The shaft end of a 400 m underwater gearmotor needs a cap that also mounts the drive: 300 a year. All depths run from its flat outer face, from which only the shaft may stand out.

Outside, it meets a bracket with four M5 screws on a 36 mm circle; a 60 mm housing flange at 5.5 mm, with a 46 mm bore, two 43 × 1.5 mm O-rings, four M4 × 8 cap screws on a 53 mm circle and a 3 mm dowel midway; and an adapter of 40 mm bore from 14.5 mm, with four M3 radial screws at 23 mm and a 3 mm radial dowel at 17.5 mm.

Inside lie a 10 mm shaft that moves 0.12 mm sideways; an X-ring, 10.2 × 2.62 mm, at 1.2 to 4 mm; its backing ring, 14.7 mm then 21.5 mm across, to 6 mm; a seal carrier, 21.9 mm to 9.8 mm, then 25.9 mm; and 26 mm bearings from 11.5 to 34.5 mm. These can push inward with 1.6 kN. A DIN 472 circlip, 26 × 1.2 mm, holds them.

One chucking bores the gland, seal seat and bearing seat, so seals and bearings share an axis. The cap is 6061-T6, turned and milled, then hard anodised where the sea reaches it.

The shaft hole is 10.5 mm, 0.25 mm clear all round before coating. Behind it come the 14.8 mm gland, a 22 mm seat and the 26 mm bearing bore, each wider than the last, so everything goes in from the back. Lead-ins guard the rubber. A circlip groove, 27.2 mm across, holds the stack: 1.6 kN on its 50 mm² shoulder is 32 MPa.

The spigot has two O-ring grooves. The screw heads sink into pockets 4.2 mm deep, 0.2 mm under the face. The M5 holes are blind, so none leads inside. The coating narrows their threads by 0.09 mm at the pitch diameter, so they are tapped 0.1 mm over size.

The radial M3 threads run out into an undercut between the bearings, which keeps burrs off their seat.

The model, in FreeCAD:

```python
"""Front cap."""

import math
import FreeCAD as App
import Part
from FreeCAD import Vector

FLANGE_D = 60
CAP_T = 5.5
EDGE = 0.3  # broken edges
SEAM = 0.2  # the edges where cap and flange meet
LEAD = 0.5  # lead-in chamfers
CORNER_R = 0.5  # turned inside corners
PITCH = {3: 0.5, 4: 0.7, 5: 0.8}
MOUTH = 0.3  # a tapped hole's countersink, over its thread
POINT = 118  # drill points
SCREWS = 4
RIM_PCD = 53
RIM_CLEAR_D = 4.5
POCKET_W = 8
POCKET_DEEP = 4.2  # the heads lie 0.2 under the mounting face
MOUNT_M = 5
MOUNT_PCD = 36
MOUNT_TAP, MOUNT_DRILL = 8, 10.5
DOWEL_D = 3
DOWEL_IN, DOWEL_PRESS = 3.5, 0.02  # each is also shut in by the piece over it
DOWEL_CORE_D, DOWEL_DRILL = 2.8, 4.2
DOWEL_SLIP_D, DOWEL_SLIP_DEEP = 3.4, 3
DOWEL_TURN = 45  # midway between two screws
SEAL_BORE_D = 46  # H8
PLAY = 0.05
SPIGOT_D = SEAL_BORE_D - 0.15  # the anodising takes 0.09 of this play
SPIGOT_L = 9
SPIGOT_END = CAP_T + SPIGOT_L
ORING_GROOVE_D, ORING_GROOVE_W = 43.6, 2
ORING_GROOVES_AT = (CAP_T + 2, CAP_T + 5.5)  # behind the outer face
SHAFT_HOLE_D = 10.5  # 0.23 clear of the shaft once anodised; the rated side load moves it 0.12 at most
GLAND_D, GLAND_W = 14.8, 2.8
GLAND_LAND = 1.2
GLAND_RAMP_L, GLAND_RAMP_H = 0.7, 0.35  # lead-in for the rings
BACKING_T = 2
BACKING_PLAY = 0.1
BACKING_AT = GLAND_LAND + GLAND_W
GLANDS_AT = (GLAND_LAND, BACKING_AT + BACKING_T)
GLAND_END = BACKING_AT + GLAND_LAND - BACKING_PLAY
SEAL_SEAT_D = 22
SEAL_SEAT_END = GLANDS_AT[1] + 3.8
BEARING_D, BEARING_W = 26, 8  # seat J7
SPACER_L = 7
BEARING_AT = 11.5
SPACER_AT = BEARING_AT + BEARING_W
BEARINGS_AT = (BEARING_AT, SPACER_AT + SPACER_L)
CLIP_PLAY = 0.1  # both rings still seat behind the longest stack
CLIP_AT = BEARINGS_AT[1] + BEARING_W + CLIP_PLAY
BORE_CLIP_SLOT = 1.3
BORE_CLIP_D = 27.2
BOSS_END = CLIP_AT + BORE_CLIP_SLOT + 1.8
ADAPTER_BORE = 40
BOSS_D = ADAPTER_BORE - PLAY
RADIAL_M = 3
RADIAL_AT = SPACER_AT + SPACER_L / 2
UNDERCUT_D, UNDERCUT_W = 26.6, 4.5  # between the bearings, where the radial threads run out
KEY_AT = SPIGOT_END + 3  # the radial dowel
RADIAL_TAP = (BOSS_D - UNDERCUT_D) / 2 + 2.5 * PITCH[RADIAL_M]  # right through
ORIGIN, AXIS = Vector(0, 0, 0), Vector(0, 0, 1)


def polar(r, angle):
    return r * math.cos(math.radians(angle)), r * math.sin(math.radians(angle))


def circle_of(pcd, count=SCREWS, start=0):
    return [polar(pcd / 2, start + 360 * k / count) for k in range(count)]


def point_length(d):
    return d / 2 / math.tan(math.radians(POINT / 2))


def turned(*corners):
    """A turned shape, from the (diameter, z) corners of its half section."""
    points = [Vector(d / 2, 0, z) for d, z in corners]
    return Part.Face(Part.makePolygon(points + points[:1])).revolve(ORIGIN, AXIS, 360)


def disc(d, z0, z1):
    return Part.makeCylinder(d / 2, z1 - z0, Vector(0, 0, z0))


def rims(shape, *places):
    """The round edges about the axis at each (diameter, z)."""
    rounds = [e for e in shape.Edges if not e.Degenerated and isinstance(e.Curve, Part.Circle)]
    return [e for e in rounds for d, z in places
            if abs(2 * e.Curve.Radius - d) < 1e-4 and (e.Curve.Center - Vector(0, 0, z)).Length < 1e-4]


def blind_hole(d, deep, core, drilled, mouth=2 * EDGE):
    """A countersunk hole along +Z, tapped or reamed to d, with the drill's point under it."""
    step = [(d, deep), (core, deep)] if core < d else []
    return turned((0, -1), (d + mouth + 2, -1), (d, mouth / 2), *step, (core, drilled), (0, drilled + point_length(core)))


def tapped_hole(m, deep, drilled):
    return blind_hole(m, deep, m - PITCH[m], drilled, MOUTH)


def mouth_of(d, z):
    """The corners of a lead-in for a seal, from the bore d out to its mouth at z."""
    return (d, z - GLAND_RAMP_L), (d + 2 * GLAND_RAMP_H, z)


def dowel_hole():
    return blind_hole(DOWEL_D - DOWEL_PRESS, DOWEL_IN, DOWEL_CORE_D, DOWEL_DRILL)


def radial(d, z, angle):
    """A place on a cylinder, with its Z toward the axis."""
    turn = App.Placement(ORIGIN, App.Rotation(AXIS, angle))
    return turn * App.Placement(Vector(d / 2, 0, z), App.Rotation(Vector(0, 1, 0), -90))


RADIAL_TURNS = [360 * k / SCREWS for k in range(SCREWS)]


def screw_pocket():
    """A round-ended pocket on +X, open at the rim."""
    x0, x1, r = RIM_PCD / 2, RIM_PCD / 2 + POCKET_W, POCKET_W / 2
    a, b, c, d = Vector(x0, -r, 0), Vector(x1, -r, 0), Vector(x1, r, 0), Vector(x0, r, 0)
    outline = Part.Wire([
        Part.LineSegment(a, b).toShape(),
        Part.LineSegment(b, c).toShape(),
        Part.LineSegment(c, d).toShape(),
        Part.Arc(d, Vector(x0 - r, 0, 0), a).toShape(),
    ])
    return Part.Face(outline).extrude(Vector(0, 0, POCKET_DEEP))


def cap_blank():
    """The cap without its boss and bore: plate, spigot with two O-ring grooves, screw pockets and dowel hole."""
    cap = turned((0, 0), (FLANGE_D, 0), (FLANGE_D, CAP_T), (SPIGOT_D, CAP_T), (SPIGOT_D, SPIGOT_END), (0, SPIGOT_END))
    cap = cap.makeChamfer(EDGE, rims(cap, (FLANGE_D, 0)))
    cap = cap.makeChamfer(SEAM, rims(cap, (FLANGE_D, CAP_T)))
    cap = cap.makeChamfer(LEAD, rims(cap, (SPIGOT_D, SPIGOT_END)))
    cap = cap.makeFillet(CORNER_R, rims(cap, (SPIGOT_D, CAP_T)))
    for z in ORING_GROOVES_AT:
        groove = disc(FLANGE_D, z, z + ORING_GROOVE_W).cut(disc(ORING_GROOVE_D, z, z + ORING_GROOVE_W))
        cap = cap.cut(groove)
    pocket = screw_pocket()
    for k in range(SCREWS):
        cap = cap.cut(pocket.rotated(ORIGIN, AXIS, 360 * k / SCREWS))
    for x, y in circle_of(RIM_PCD):
        cap = cap.cut(Part.makeCylinder(RIM_CLEAR_D / 2, CAP_T, Vector(x, y, 0)))
    slip = blind_hole(DOWEL_SLIP_D, DOWEL_SLIP_DEEP, DOWEL_SLIP_D, DOWEL_SLIP_DEEP)
    place = App.Placement(Vector(*polar(RIM_PCD / 2, DOWEL_TURN), CAP_T), App.Rotation(Vector(1, 0, 0), 180))
    return cap.cut(slip.transformed(place.toMatrix())).removeSplitter()


cap = cap_blank()
cap = cap.fuse(disc(BOSS_D, SPIGOT_END, BOSS_END)).removeSplitter()
bore = turned(
    (0, 0), (SHAFT_HOLE_D, 0), (SHAFT_HOLE_D, GLAND_LAND), (GLAND_D, GLAND_LAND), *mouth_of(GLAND_D, GLAND_END),
    (SEAL_SEAT_D, GLAND_END), *mouth_of(SEAL_SEAT_D, SEAL_SEAT_END), (BEARING_D, SEAL_SEAT_END), (BEARING_D, BOSS_END), (0, BOSS_END))
cap = cap.cut(bore)
cap = cap.makeChamfer(LEAD, rims(cap, (BOSS_D, BOSS_END), (BEARING_D, BOSS_END)))
cap = cap.makeChamfer(SEAM / 2, rims(cap, (SHAFT_HOLE_D, 0)))
cap = cap.makeFillet(CORNER_R, rims(cap, (BOSS_D, SPIGOT_END)))
cap = cap.cut(disc(UNDERCUT_D, RADIAL_AT - UNDERCUT_W / 2, RADIAL_AT + UNDERCUT_W / 2))
cap = cap.cut(disc(BORE_CLIP_D, CLIP_AT, CLIP_AT + BORE_CLIP_SLOT))
for x, y in circle_of(MOUNT_PCD):
    cap = cap.cut(tapped_hole(MOUNT_M, MOUNT_TAP, MOUNT_DRILL).translated(Vector(x, y, 0)))
for turn in RADIAL_TURNS:
    hole = tapped_hole(RADIAL_M, RADIAL_TAP, RADIAL_TAP + 1)
    cap = cap.cut(hole.transformed(radial(BOSS_D, RADIAL_AT, turn).toMatrix()))
cap = cap.cut(dowel_hole().transformed(radial(BOSS_D, KEY_AT, DOWEL_TURN).toMatrix()))

result = cap.removeSplitter()
Part.show(result)
```
